- Carries a small tilting camera behind a clear dome, inside a sealed robot hull. It needn't be watertight.
- Datum: centre of the tub's mouth; z forward, x along the tilt axis, in mm.
- Mounts on the back of a ring with a 90 bore and a 120 outside, with M3 threads on a 110 circle at 45 degrees.
- Tilt axis at z −9. The cradle is 39 wide, turns 45 degrees each way and reaches 21 behind its axis. The camera's lead leaves to the rear and swings with it.
- On the −x side the cradle turns on a 4 × 16 pin. A spot of silicone holds the pin in the tub, and lets it be drawn again.
- On the +x side a 23 × 12 servo drives it. The servo's ears have their inner face, toward the cradle, at x 28.5, and their screws at z −28.5 and −0.5. Its lead leaves at x 38.
- The servo's stall torque is 0.35 N m.
- Servo and pin must come out sideways, once the camera is out of the cradle. Twelve a year.

Cup, flange, servo seat and pin seat have to stay in line, so I make them one piece. Powder-printed PA12 needs no supports inside the cup and no mould for twelve a year.

The cup has a 90 mm bore, 2.5 mm walls and is 52 mm deep, which leaves about 20 mm behind the cradle for the lead to bend. A 56 × 12 mm slot in the floor lets it swing.

Two 7 mm cheeks carry the axis. The servo's ears bear on one; at stall its screws, 28 mm apart, see 0.35 / 0.028 = 12.5 N. A slot 14 mm wide through wall and rim lets the servo slide in from the side. Opposite, a 7 mm hole in the wall leads the pin to its 4.2 mm seat.

The flange is 3 mm thick. Its four screws lie at 45 degrees, clear of the servo's slot.

CAD program (FreeCAD, mm):

```python
"""Camera tub.  Its mouth lies on z = 0; the servo goes in from +x and the pivot pin from -x."""

import math
import FreeCAD as App
import Part
from FreeCAD import Vector

CLEAR = {2: 2.4, 2.5: 2.9, 3: 3.4, 4: 4.5, 5: 5.5, 6: 6.6}
DOME_FLANGE_D = 120
DOME_PCD = 110
TUB_SCREWS = 4
TUB_BORE = 90
TUB_WALL, TUB_DEPTH, TUB_FLANGE, TILT_BACK = 2.5, 52, 3, 9  # the tilt axis lies TILT_BACK behind the tub's mouth
SERVO_L = 23
SERVO_W = 12
SERVO_AXIS = 6
SERVO_EAR_L, SERVO_EAR_T, SERVO_EAR_HOLES = 33, 2.5, (-19.5, 8.5)
SERVO_X, CHEEK_T, SERVO_LEAD_X = 31, 7, 38  # underside of the servo's ears from the middle
CRADLE_W = 39
PIVOT_D = 4
PIVOT_SEAT = 4.2
X = Vector(1, 0, 0)
DOWN = Vector(0, 0, -1)


def circle_of(diameter, count, first=0):
    turns = [math.radians(first + 360 * k / count) for k in range(count)]
    return [(diameter / 2 * math.cos(t), diameter / 2 * math.sin(t)) for t in turns]


def slot(length, width, z):
    """A face with round ends, long in y, at height z."""
    r, c = width / 2, (length - width) / 2
    return Part.Face(Part.Wire([
        Part.LineSegment(Vector(r, -c, z), Vector(r, c, z)).toShape(),
        Part.Arc(Vector(r, c, z), Vector(0, c + r, z), Vector(-r, c, z)).toShape(),
        Part.LineSegment(Vector(-r, c, z), Vector(-r, -c, z)).toShape(),
        Part.Arc(Vector(-r, -c, z), Vector(0, -c - r, z), Vector(r, -c, z)).toShape(),
    ]))


TUB_HOLES = circle_of(DOME_PCD, TUB_SCREWS, 45)
SERVO_CHEEK = SERVO_X - SERVO_EAR_T  # the face that the servo's ears bear on
PIVOT_X = CRADLE_W / 2 + 0.5

floor = TUB_WALL - TUB_DEPTH
tub = Part.makeCylinder(DOME_FLANGE_D / 2, TUB_FLANGE, Vector(0, 0, -TUB_FLANGE))
tub = tub.cut([Part.makeCylinder(CLEAR[3] / 2, TUB_FLANGE + 2, Vector(x, y, 1), DOWN) for x, y in TUB_HOLES])
tub = tub.fuse(Part.makeCylinder(TUB_BORE / 2 + TUB_WALL, TUB_DEPTH, Vector(0, 0, -TUB_DEPTH))).removeSplitter()
tub = tub.cut(Part.makeCylinder(TUB_BORE / 2, -floor, Vector(0, 0, floor)))

servo_cheek = Part.makeBox(CHEEK_T, SERVO_W + 10, 4 - floor,
                           Vector(SERVO_CHEEK - CHEEK_T, -(SERVO_W + 10) / 2, floor))
pivot_cheek = Part.makeBox(CHEEK_T, 14, 7 - TILT_BACK - floor, Vector(-PIVOT_X - CHEEK_T, -7, floor))
tub = tub.fuse([servo_cheek, pivot_cheek]).removeSplitter()

window_w, window_l = SERVO_W + 0.6, SERVO_L + 0.6
window_z = -TILT_BACK + SERVO_AXIS - SERVO_L / 2
tub = tub.cut(Part.makeBox(2 * CHEEK_T + 2, window_w, window_l,
                           Vector(SERVO_CHEEK - CHEEK_T - 1, -window_w / 2, window_z - window_l / 2)))  # window for the servo
tub = tub.cut(Part.makeBox(24, SERVO_W + 2, SERVO_EAR_L + 1,
                           Vector(TUB_BORE / 2 + 6 - 12, -(SERVO_W + 2) / 2, -SERVO_EAR_L - 1)))
for z in SERVO_EAR_HOLES:
    tub = tub.cut(Part.makeCylinder(1.7 / 2, CHEEK_T, Vector(SERVO_CHEEK - CHEEK_T, 0, z - TILT_BACK), X))

pivot = Vector(-TUB_BORE / 2 - 5, 0, -TILT_BACK)
tub = tub.cut(Part.makeCylinder((PIVOT_D + 3) / 2, 10, pivot, X))
tub = tub.cut(Part.makeCylinder(PIVOT_SEAT / 2, TUB_BORE / 2, pivot, X))

tub = tub.cut(slot(56, 12, floor).extrude(Vector(0, 0, -TUB_WALL)))  # the camera's lead swings here
tub = tub.cut(Part.makeCylinder(4, TUB_WALL, Vector(SERVO_LEAD_X, 0, -TUB_DEPTH)))

result = tub.removeSplitter()
Part.show(result)
```
